Ceiling lamps and windows can dazzle the laser scanner in the nose of an indoor carrier. A shade is needed in front of it.

Datums: the scanner's vertical axis and its level scan plane.
- The scanner is 54 mm across. Its window lies 25.5 mm from the axis, and its top is 15.5 mm above the scan plane.
- A 2 mm sheet roof covers it, with its underside 32 mm above the scan plane. Two 5.5 mm holes in the roof, 28 mm ahead of the axis and 22 mm to either side of it, let M4 screws through. The body's front edge, at the same height, is 55 mm ahead of the axis.
- Straight ahead, light that falls more steeply than 45 degrees must not reach the window at scan height.
- Keep 10 mm above the scan plane free.
- The shade is fitted after the scanner, from the front, with the roof already in place. Only the roof's top can be reached with a key.
- It must not reflect. 200 a year.

Without a shade, the body's edge lets in light up to atan(32 / 29.5), about 47 degrees. A lip that hangs 15 mm under the roof, 45 mm ahead of the axis, cuts this to atan(17 / 19.5), about 41 degrees. It ends 17 mm above the scan plane and 1.5 mm above the scanner's top.

It carries no load, so a small angle of 2 mm 5052 aluminium is enough: laser cut, bent once and powder coated black. It is 66 mm wide, 6 mm more than the scanner on each side.

The other leg reaches 26 mm back under the roof. Two 5.4 mm holes in it, 44 mm apart, take pressed-in M4 nuts, so the screws go in from above and nobody has to hold a nut in the slot.

The model, in FreeCAD:

```python
"""Lidar visor. Hangs from the slot's roof, and keeps glare off the lidar.

Drawn upside down: x points to the rear and z down. The origin is the middle of the heel,
45 mm ahead of the scanner's axis and 32 mm above its scan plane.
"""

import math

import FreeCAD as App
import Part
from FreeCAD import Vector

SHEET, SHEET_R = 2, 2  # thickness, and radius inside the bend
CLINCH_HOLE = {4: 5.4, 6: 8.7}
VISOR = (26, 15, 66)
VISOR_HOLES = (17, 22)
SIDES = (1, -1)


def angle(size):
    """An angle of sheet with its heel on the y axis: one leg along x, the other along z."""
    reach, high, wide = size
    y = -wide / 2
    outer = SHEET_R + SHEET
    # both bend radii share the centre (outer, outer)
    outer_mid = outer - outer * math.sqrt(0.5)
    inner_mid = outer - SHEET_R * math.sqrt(0.5)

    a = Vector(0, y, high)
    b = Vector(0, y, outer)
    c = Vector(outer, y, 0)
    d = Vector(reach, y, 0)
    e = Vector(reach, y, SHEET)
    f = Vector(outer, y, SHEET)
    g = Vector(SHEET, y, outer)
    h = Vector(SHEET, y, high)
    section = Part.Wire([
        Part.LineSegment(a, b).toShape(),
        Part.Arc(b, Vector(outer_mid, y, outer_mid), c).toShape(),
        Part.LineSegment(c, d).toShape(),
        Part.LineSegment(d, e).toShape(),
        Part.LineSegment(e, f).toShape(),
        Part.Arc(f, Vector(inner_mid, y, inner_mid), g).toShape(),
        Part.LineSegment(g, h).toShape(),
        Part.LineSegment(h, a).toShape(),
    ])
    return Part.Face(section).extrude(Vector(0, wide, 0))


visor = angle(VISOR)
for side in SIDES:
    place = Vector(VISOR_HOLES[0], side * VISOR_HOLES[1], -1)
    visor = visor.cut(Part.makeCylinder(CLINCH_HOLE[4] / 2, SHEET + 2, place))

result = visor
Part.show(result)
```
